Under each float of a survey boat, weed must be led from the keel past the propeller's guard ring instead of catching in the gap between them. The part that does this bridges the gap in a straight line.

Its front end lies in a plastic shoe on the keel, in a slot 6.2 mm wide that is open below; take the slot's front wall as datum. An M3 screw crosses the shoe 8 mm aft of it, through plain holes. The aft end enters a blind 6.2 mm bore in the guard ring, 14 mm deep, whose floor is 203 mm from datum. The part has to come down together with the thruster once that one screw is out. Count on 50 N of snagged weed at mid-span, grit and salt water. Two a boat, 80 a year.

A smooth round bar sheds weed best and needs almost no work: 6 mm bright bar in 316 stainless, sawn to 201 mm. That leaves 2 mm of play between the slot's front wall and the floor of the bore, and 0.2 mm on the diameter at both ends.

About 170 mm is free between the two holders. Taken as simply supported, 50 N at the middle gives 2.1 N m, and on a 6 mm bar that is 100 MPa, about half the yield of soft 316.

The only feature is an M3 thread across the bar, 7 mm from its front end. It sits where the bending is small, and once it lines up with the shoe's holes the bar has 1 mm free at each end: 8 - 7 = 1 mm in front, and 203 - 1 - 201 = 1 mm aft. A 202 mm bar would already touch the floor of the bore, as 8 - 7 + 202 = 203 mm. The holes are 3.4 mm and give the screw only 0.2 mm either way, so such a bar sawn 0.5 mm too long would keep it out. With the thread in the steel, the screw needs no nut. When it is out, the front drops through the open slot while the aft end stays in the guard ring.

CAD program (FreeCAD, mm):

```python
"""Weed rod. It is drawn along z, which runs aft from its front end, 1 mm aft of the slot's front wall.
ROD_FRONT is its front end in the boat and ROD_AFT the floor of the guard ring's bore; there y runs aft and z up."""

import FreeCAD as App
import Part
from FreeCAD import Vector

ROD_D, ROD_FRONT, ROD_AFT = 6, Vector(0, 346, 14), Vector(0, 548, 14)
ROD_SCREW = 7

ROD_L = round((ROD_AFT - ROD_FRONT).Length) - 1  # stays clear of the bore's floor, so the screw always finds its thread

part = Part.makeCylinder(ROD_D / 2, ROD_L)
part = part.cut(Part.makeCylinder(3 / 2, 2 * ROD_D, Vector(-ROD_D, 0, ROD_SCREW), Vector(1, 0, 0)))  # M3

result = part
Part.show(result)
```
